The last shaft of an electric nutrunner takes torque from an idler gear and drives the socket. Stations run rearward from the machine's mounting face.

- Front: 12.7 mm square to ISO 1174 with a cross hole, ending at −27.
- Needle bearings: 17 mm bore at 1.5 to 13.5 and at 55 to 67; 12 mm bore at 120 to 132.
- A lip seal, 17 × 23 × 3, runs on the shaft at −1.5 to 1.5.
- A thrust ball bearing, 6 × 14 × 5, starts at 132.2.
- Idler: 17 teeth, module 1, 25 degrees, shift 0.2, at 20.29 mm centres. Its teeth span 81.35 to 119.35, with 19 mm shims at both ends that must not be rubbed. It turns 23/17 times as fast as the shaft.
- A case wall with a 17.5 mm hole, chamfered 0.5 mm at its rear mouth to clear a fillet, ends at 80.7. The shaft goes in from the rear and mustn't fall out forwards.

It carries 50 N m, 59 N m at peak, and 200 N of feed force rearward, at 164 rpm in grease. 300 a year.

Gear and shaft are one piece, because a separate 23-tooth gear would need a key or spline under a tooth force of 50 / 0.01042 = 4.8 kN. The gear's tip is 25 mm, and everything in front of the wall is under 17.5 mm, so the shaft still loads from the rear.

A 20.4 mm shoulder at 81.0 meets the wall and keeps the shaft in. The teeth are 37 mm long and stay 0.5 mm clear of the idler's shims at each end when both gears are centred.

The rear journal ends at 132.2 and pushes on the thrust bearing; a 5.85 mm stub centres it.

16MnCr5 gives hard teeth and journals over a tough core. The shaft is turned between collet and centre, the square milled and the teeth hobbed. After carburising, the journals are ground to 16.98 and 11.98 mm in one holding, so they run true to each other.

CAD program (CadQuery, mm):

```python
"""Output shaft."""

import math
import cadquery as cq


def polar(radius, angle):
    return (radius * math.cos(math.radians(angle)), radius * math.sin(math.radians(angle)))


LEAD = 0.3  # lead-in at holes, seats and spigots
RUN = 0.02  # taken off a journal that runs on needles
SHIM = 0.5
PRESSURE_ANGLE = 25  # all teeth
SHAFT_NEEDLES = (17, 23, 12)
GEAR_NEEDLES = (13, 19, 12)
FULL_NEEDLES = (12, 18, 12)  # full complement, 15 kN static: both ends of the idler, and the output shaft's rear
THRUST_BEARING = (6, 14, 5)
FLANGE_THICK, LUG_THICK, NECK_LENGTH, TUBE_FLANGE_THICK = 12, 10, 14, 9
SENSOR_FLANGE_THICK = 12
CASE_LENGTH = 63
Z_LUG = FLANGE_THICK
Z_NECK = Z_LUG + LUG_THICK
Z_TUBE_FLANGE = Z_NECK + NECK_LENGTH
Z_SENSOR_FLANGE = Z_TUBE_FLANGE + TUBE_FLANGE_THICK
Z_CASE = Z_SENSOR_FLANGE + SENSOR_FLANGE_THICK
Z_COVER = Z_CASE + CASE_LENGTH
OUTPUT_TEETH = (1, 23, 0.1, 0.05)
OUTPUT_TIP = 25
GEAR_FACE = 38
JOURNAL_FILLET = 0.5
END_PLAY = 0.3
POCKET_DEPTH = GEAR_FACE + 2 * SHIM + END_PLAY
Z_GEARS = Z_COVER - POCKET_DEPTH / 2
Z_POCKET_FLOOR = Z_COVER - POCKET_DEPTH
CUP_DEPTH = GEAR_NEEDLES[2]
FULL_JOURNAL = FULL_NEEDLES[0] - RUN
SQUARE, SQUARE_CORNERS, SQUARE_LENGTH, SHAFT_PROUD = 12.7, 16.6, 15.5, 27  # 1/2 inch drive square to ISO 1174-2
CROSS_HOLE, CROSS_HOLE_BACK = 4.2, 7.5
CENTRE_HOLE = 2.5
CENTRE_DEPTH = CENTRE_HOLE / 2 / math.tan(math.radians(30))
SHAFT_D = SHAFT_NEEDLES[0] - RUN
SHOULDER_D, Z_SHOULDER = 20.4, Z_POCKET_FLOOR + END_PLAY  # keeps the shaft in
OUTPUT_FACE = 37  # its teeth stay clear of the idler's shims, so that only shoulder and thrust bearing take end loads
Z_TEETH = (Z_GEARS - OUTPUT_FACE / 2, Z_GEARS + OUTPUT_FACE / 2)
Z_THRUST = Z_COVER + CUP_DEPTH + 0.2  # the feed force passes from the rear journal's end into a ball bearing in the cover
STUB_D, Z_SHAFT_END = THRUST_BEARING[0] - 0.15, Z_THRUST + THRUST_BEARING[2] - 1


def flank(teeth, inner, outer, count):
    """Points (radius, angle from the tooth's middle) on an involute flank."""
    module, number, shift, backlash = teeth
    pressure = math.radians(PRESSURE_ANGLE)
    base = module * number / 2 * math.cos(pressure)
    half = (math.pi / 2 + 2 * shift * math.tan(pressure) - backlash / module) / number + math.tan(pressure) - pressure
    inner = max(inner, base)
    radii = [inner + (outer - inner) * (k / (count - 1)) ** 1.5 for k in range(count)]
    return [(r, math.degrees(half - math.tan(math.acos(base / r)) + math.acos(base / r))) for r in radii]


def tooth_gaps(teeth, z):
    """What the hob cuts from a gear blank; a tooth stays on +x."""
    module, number, shift, _ = teeth
    root, step = module * (number / 2 - 1.25 + shift), 360 / number
    side = flank(teeth, root, module * (number / 2 + 1.1 + shift), 5)
    gaps = cq.Workplane("XY", origin=(0, 0, z))
    for k in range(number):
        turn = k * step
        near = [polar(r, turn + a) for r, a in side]
        far = [polar(r, turn + step - a) for r, a in side]
        gaps = (
            gaps.moveTo(*near[0])
            .spline(near[1:], includeCurrent=True)
            .lineTo(*polar(side[-1][0] + module, turn + step / 2))
            .lineTo(*far[-1])
            .spline(far[-2::-1], includeCurrent=True)
            .threePointArc(polar(root, turn + step / 2), near[0])
            .close()
        )
    return gaps


# half section, from front to rear, with a centre hole in each end
shaft = (
    cq.Workplane("XZ")
    .moveTo(0, CENTRE_DEPTH - SHAFT_PROUD)
    .lineTo(CENTRE_HOLE / 2, -SHAFT_PROUD)
    .lineTo(SQUARE_CORNERS / 2 - 1, -SHAFT_PROUD)
    .lineTo(SQUARE_CORNERS / 2, 1 - SHAFT_PROUD)
    .lineTo(SQUARE_CORNERS / 2, SQUARE_LENGTH - SHAFT_PROUD)
    .lineTo(SHAFT_D / 2, SQUARE_LENGTH - SHAFT_PROUD + 0.7)
    .lineTo(SHAFT_D / 2, Z_SHOULDER - JOURNAL_FILLET)
    .tangentArcPoint((JOURNAL_FILLET, JOURNAL_FILLET))
    .lineTo(SHOULDER_D / 2, Z_SHOULDER)
    .lineTo(SHOULDER_D / 2, Z_TEETH[0])
    .lineTo(OUTPUT_TIP / 2 - LEAD, Z_TEETH[0])
    .lineTo(OUTPUT_TIP / 2, Z_TEETH[0] + LEAD)
    .lineTo(OUTPUT_TIP / 2, Z_TEETH[1] - LEAD)
    .lineTo(OUTPUT_TIP / 2 - LEAD, Z_TEETH[1])
    .lineTo(FULL_JOURNAL / 2 + JOURNAL_FILLET, Z_TEETH[1])
    .tangentArcPoint((-JOURNAL_FILLET, JOURNAL_FILLET))
    .lineTo(FULL_JOURNAL / 2, Z_THRUST - 0.5)
    .lineTo(FULL_JOURNAL / 2 - 0.5, Z_THRUST)
    .lineTo(STUB_D / 2, Z_THRUST)
    .lineTo(STUB_D / 2, Z_SHAFT_END - 0.5)
    .lineTo(STUB_D / 2 - 0.5, Z_SHAFT_END)
    .lineTo(CENTRE_HOLE / 2, Z_SHAFT_END)
    .lineTo(0, Z_SHAFT_END - CENTRE_DEPTH)
    .close()
    .revolve(360, (0, 0), (0, 1))
)

# drive square and its cross hole
shaft = shaft.cut(
    cq.Workplane("XY", origin=(0, 0, -SHAFT_PROUD))
    .circle(SHAFT_D)
    .rect(SQUARE - 0.04, SQUARE - 0.04)
    .extrude(SQUARE_LENGTH)
)
shaft = shaft.cut(
    cq.Workplane("YZ", origin=(-SQUARE / 2, 0, CROSS_HOLE_BACK - SHAFT_PROUD))
    .circle(CROSS_HOLE / 2)
    .extrude(SQUARE)
)

# teeth
shaft = shaft.cut(tooth_gaps(OUTPUT_TEETH, Z_GEARS).extrude(OUTPUT_FACE / 2, both=True).solids())

result = shaft
```
